Design the rear half of a toy robot's head, turned by hand 20° each way. Datum: neck axis, top of the torso's neck plate; x sideways, y backward, z up, mm.

- **Front half,** meeting at y 0: half width 20 at z 1.5, 27 at 13.5, 29.5 at 25.5, 23.5 at 46.5, 4 at 59.8. Its three posts, 5.2 across for 2.6 x 8 screws, end at y −11 (x 0, z 51.7) and y −13 (x ±15, z 11). It carries the other half of the neck, down to z −10.5; a rubber pad in the torso, 6 across, presses on that from the front at z −7.3.
- **Neck plate:** 1.8 thick, hole 22.4. Below it, stops face inward at x ±11, from y 10.7 back, down to z −4.
- **Lamp board:** rear face at y −10, holes at x ±16.5, z 30.5. Four thin leads go down the neck.
- **Visor:** its inside sweeps a radius of 36.7 about the line y −4, z 25.5 at x 0, but only 29 at x ±21.4 and 18.9 at x ±29.

It must hold 90 N of pull and 0.34 N m of twist. Yearly need: 100,000.

The half must carry its side of the neck bearing, the lug that ends the turn, and the lamp board. Injection-moulded ABS, 1.8 mm thick, does this in one piece that opens along y.

The neck is half a tube, 22 across, with flanges of 28 above and below the plate, each 0.2 mm clear. The lower one takes the pull. A lug reaches back to y 18.5, and its flanks lean 20° so that each lies flat on its stop. A twist of 0.34 N m puts about 0.34 / 0.013 = 26 N there.

Screws enter from behind, which keeps them off the face. Their bosses, 8 across, reach 12 and 14 mm past the seam and take 1 mm of each post, which also lines up the halves. The two board posts reach 10 mm past the seam. They are cored from outside as well, because one pilot pin would be too long and the plastic too thick.

The part in FreeCAD (millimetres):

```python
"""Head back.

It is drawn as it lies in its mould: u (X) is the brief's x, v (Y) is its z + 283.5, and w (Z) is its y.
The last lines mirror it, so in the result Z is -y.
"""

import math
import FreeCAD as App
import Part
from FreeCAD import Vector

WALL = 1.8
SKIN_DRAFT = 1.5
DRAFT = 1.0
RIB_DRAFT = 0.6
SHUT_DRAFT = 4  # where the cavity shuts on the core
ROOT = -1.5  # skins begin this far beyond the parting
TOP = 50  # above every shell
GAP = 0.2  # between mouldings that nest or run
PILOT_D, CLEAR_D = 2.08, 2.9
POST_D, SPIGOT = 5.2, 1.0
WELL_D, WELL_BOSS_D, WELL_SEAT = 5.4, 8, 2.9
SADDLE_Z = 283.5
NECK_D, NECK_FOOT, NECK_FLANGE_D, NECK_TURN, NECK_LUG = 22, 273, 28, 20, (5, 18.5)  # lug: half width at its tip, reach
HEAD_BACK, HEAD_N = (15, 19, 24, 27, 26.5, 21.5, 15.5, 8, 3), 2.3
HEAD_ROWS = ((285, 20), (289, 23.5), (297, 27), (309, 29.5), (320, 28.5), (330, 23.5), (337, 17.5), (341.8, 9.5), (343.3, 4))
HEAD_SCREWS = [(0, 335.2, 12), (15, 294.5, 14), (-15, 294.5, 14)]
EYE_BOARD = (0, 314)
EYE_BOARD_W = 10
EYE_BOARD_HOLES = [(-16.5, 0), (16.5, 0)]
EAR_Z = 309


def tan(degrees):
    return math.tan(math.radians(degrees))


def polar(radius, degrees):
    return radius * math.cos(math.radians(degrees)), radius * math.sin(math.radians(degrees))


def running(steps):
    """The running total of the steps, from 0."""
    run = [0]
    for step in steps:
        run.append(run[-1] + step)
    return run


def place(run, s):
    """How many of the rising values are no greater than s."""
    return sum(1 for r in run if r <= s)


def tower(half, v0, v1, low, high, lean, true_at=0):
    """A drafted block, true to its outline at one level. It narrows upward."""
    foot, head = (true_at - low) * tan(lean), (true_at - high) * tan(lean)
    block = Part.makeWedge(
        -half - foot, low, -v1 - foot, -v1 - head, -half - head,
        half + foot, high, -v0 + foot, -v0 + head, half + head,
    )
    block.rotate(Vector(0, 0, 0), Vector(1, 0, 0), 90)
    return block


def cone(at, d, low, high, draft=0.0):
    """A round feature along w, d across at its low end."""
    base = Vector(at[0], at[1], low)
    if draft:
        return Part.makeCone(d / 2, d / 2 - (high - low) * tan(draft), high - low, base)
    return Part.makeCylinder(d / 2, high - low, base)


def hole(at, d, low, high=TOP):
    """A hole that the cavity forms, d across at its low end."""
    return cone(at, d, low, high, -RIB_DRAFT)


def tall_post(at, low):
    """A post too tall for its pilot pin: tall_post_core hollows the rest of it from outside."""
    return cone(at, POST_D, low, TOP, -RIB_DRAFT).cut(cone(at, PILOT_D, low - 0.1, low + 8.5, RIB_DRAFT))


def tall_post_core(at, low):
    return hole(at, 2.8, low + 10)


def screw_bosses(joints):
    return [cone((u, v), WELL_BOSS_D, -w, TOP, -RIB_DRAFT).cut(cone((u, v), POST_D + GAP, -w - 1, SPIGOT - w)) for u, v, w in joints]


def well_stock(joints):
    """The wells' bosses reach across the parting, so the skin takes them in."""
    return [cone((u, v), WELL_BOSS_D + 2, -w - 1, ROOT + 0.5) for u, v, w in joints]


def wells(joints):
    return [hole((u, v), WELL_D, WELL_SEAT - w).fuse(cone((u, v), CLEAR_D, -w - 2, WELL_SEAT - w)) for u, v, w in joints]


def rod(d, start, end):
    """A cylinder laid into the parting, along v."""
    body = cone((0, 0), d, start, end)
    body.Placement = App.Placement(Vector(0, 0, 0), App.Rotation(Vector(0, 0, -1), Vector(-1, 0, 0), Vector(0, 1, 0), "ZXY"))
    return body


def beyond():
    return Part.makeBox(800, 800, 80, Vector(-400, -400, -80))


def spline(points, start, end):
    """A cubic through the points at parameters 0, 1, 2..., with these derivatives at its ends."""
    last = len(points) - 1
    slopes = [start, *((b - a) * 0.5 for a, b in zip(points, points[2:])), end]
    for _ in range(40):
        for i in range(1, last):
            slopes[i] = ((points[i + 1] - points[i - 1]) * 3 - slopes[i - 1] - slopes[i + 1]) * 0.25
    poles = [points[0], points[0] + start * (1 / 3)]
    for i in range(1, last):
        poles.append(points[i] * 2 - points[i + 1] + (slopes[i] * 2 + slopes[i + 1]) * (1 / 3))
    poles += [points[-1] - end * (1 / 3), points[-1]]
    curve = Part.BSplineCurve()
    curve.buildFromPolesMultsKnots(poles, [4] + [1] * (last - 1) + [4], [float(i) for i in range(last + 1)], False, 3)
    return curve.toShape()


def section(v, half, height, lean, shear):
    """Half a superellipse on its chord: HEAD_N is 2 for an ellipse and 4 for a full shape."""
    rise = height - ROOT
    lean, fine = min(lean * rise, 0.6 * half), []
    for k in range(401):
        turn = k * math.pi / 400
        up = math.sin(turn) ** (2 / HEAD_N) if 0 < k < 400 else 0
        across = math.copysign(abs(math.cos(turn)) ** (2 / HEAD_N), math.cos(turn))
        fine.append(((half - lean * up) * across, v + shear * (ROOT + rise * up), ROOT + rise * up))
    run = running(math.dist(a, b) for a, b in zip(fine, fine[1:]))
    points = [Vector(*fine[0])]
    for k in range(1, 12):
        s = run[-1] * k / 12
        i = place(run, s) - 1
        a, b = Vector(*fine[i]), Vector(*fine[i + 1])
        points.append(a + (b - a) * ((s - run[i]) / (run[i + 1] - run[i])))
    points.append(Vector(*fine[-1]))
    ways = [Vector(-lean, way * rise * shear, way * rise).normalize() * (run[-1] / 12) for way in (1, -1)]
    return Part.Wire([spline(points, *ways), Part.makeLine(points[-1], points[0])])


def row_at(rows, v):
    """The row at v, on curves that pass through the given rows and don't overshoot them."""
    v = min(max(v, rows[0][0]), rows[-1][0])
    k = min(place([r[0] for r in rows], v), len(rows) - 1)

    def rate(i, c):
        return (rows[i][c] - rows[i - 1][c]) / (rows[i][0] - rows[i - 1][0])

    def slope(i, c):
        if i in (0, len(rows) - 1):
            return rate(max(i, 1), c)
        p, q = rate(i, c), rate(i + 1, c)
        return 2 * p * q / (p + q) if p * q > 0 else 0

    h = rows[k][0] - rows[k - 1][0]
    t = (v - rows[k - 1][0]) / h
    return [(1 + 2 * t) * (1 - t) ** 2 * rows[k - 1][c] + t * (1 - t) ** 2 * h * slope(k - 1, c) + t * t * (3 - 2 * t) * rows[k][c] + t * t * (t - 1) * h * slope(k, c) for c in (1, 2)]


def hull(rows, inset=0.0):
    """Half a smooth body through rows (v, half width, height), moved in by inset."""
    first, last = rows[0][0] + inset, rows[-1][0] - inset
    rolled = [polar(inset, 90 + 7.5 * k) for k in range(-12, 13)]

    def row(v):
        near = [(row_at(rows, v + along), across) for along, across in rolled]
        return [v, min(r[0] - d for r, d in near), min(r[1] - d for r, d in near)]

    fine = [row(first + (last - first) * k / 150) for k in range(151)]
    run = running(math.hypot(b[0] - a[0], max(abs(b[1] - a[1]), abs(b[2] - a[2]))) for a, b in zip(fine, fine[1:]))
    count, laid = min(max(round(run[-1] / 6), 7), 20), []
    for k in range(count + 1):
        s = run[-1] * k / count
        i = min(place(run, s), 150)
        laid.append(row(fine[i - 1][0] + (fine[i][0] - fine[i - 1][0]) * (s - run[i - 1]) / (run[i] - run[i - 1])))
    wires = []
    for r, a, b in zip(laid, [laid[0], *laid], [*laid[1:], laid[-1]]):
        steep = min(math.hypot(1, abs(b[1] - a[1]) / (b[0] - a[0])), 4)
        wires.append(section(*r, tan(SKIN_DRAFT) * steep, tan(DRAFT) * (1 - 2 * (r[0] - first) / (last - first))))
    return Part.makeLoft(wires, True, False, False, 8)


EYE_POSTS = [(EYE_BOARD[0] + u, EYE_BOARD[1] + v) for u, v in EYE_BOARD_HOLES]


def head_rows():
    return [(*row, height) for row, height in zip(HEAD_ROWS, HEAD_BACK)]


def ring_half(d, v0, v1):
    """A round flange about the neck, its faces drafted."""
    return rod(d, v0 - 1, v1 + 1).common(tower(d, v0, v1, ROOT, d, RIB_DRAFT))


def neck_lug(v0, v1):
    """Its flanks lean by the neck's turn, so that each lies flat on its stop."""
    half, reach = NECK_LUG
    root = half + reach * tan(NECK_TURN)
    corners = [(-root, 0), (root, 0), (half, reach), (-half, reach), (-root, 0)]
    profile = Part.Face(Part.makePolygon([Vector(u, v0 - 3, w) for u, w in corners]))
    return profile.extrude(Vector(0, 6, 0)).common(tower(NECK_D, v0, v1, 0, reach, RIB_DRAFT, reach))


def head_skin():
    flange = SADDLE_Z - WALL - GAP
    skin = hull(head_rows())
    for body in [
        ring_half(NECK_D, NECK_FOOT, HEAD_ROWS[0][0] + 1),
        ring_half(NECK_FLANGE_D, flange - WALL, flange),
        ring_half(NECK_FLANGE_D, SADDLE_Z + GAP, HEAD_ROWS[0][0] + 1),
        neck_lug(flange - WALL + 0.3, flange - 0.3),
        *well_stock([*HEAD_SCREWS, *((*at, EYE_BOARD_W) for at in EYE_POSTS)]),
    ]:
        skin = skin.fuse(body)
    skin = skin.removeSplitter()
    for body in wells(HEAD_SCREWS) + [tall_post_core(at, -EYE_BOARD_W) for at in EYE_POSTS]:
        skin = skin.cut(body)
    return skin


def head_room():
    room = hull(head_rows(), WALL)
    # The neck's core runs out through the skin, its end leaning in for the cavity to shut on
    core = rod(NECK_D - 2 * WALL, NECK_FOOT - 2, HEAD_ROWS[0][0] + 4)
    room = room.fuse(core.common(tower(NECK_D, NECK_FOOT - 1, EAR_Z, ROOT, TOP, SHUT_DRAFT)))
    room = room.fuse(beyond()).removeSplitter()
    for body in screw_bosses(HEAD_SCREWS) + [tall_post(at, -EYE_BOARD_W) for at in EYE_POSTS]:
        room = room.cut(body)
    return room


skin = head_skin()
room = head_room()

result = skin.cut(room).removeSplitter().mirror(Vector(0, 0, 0), Vector(0, 0, 1))
Part.show(result)
```
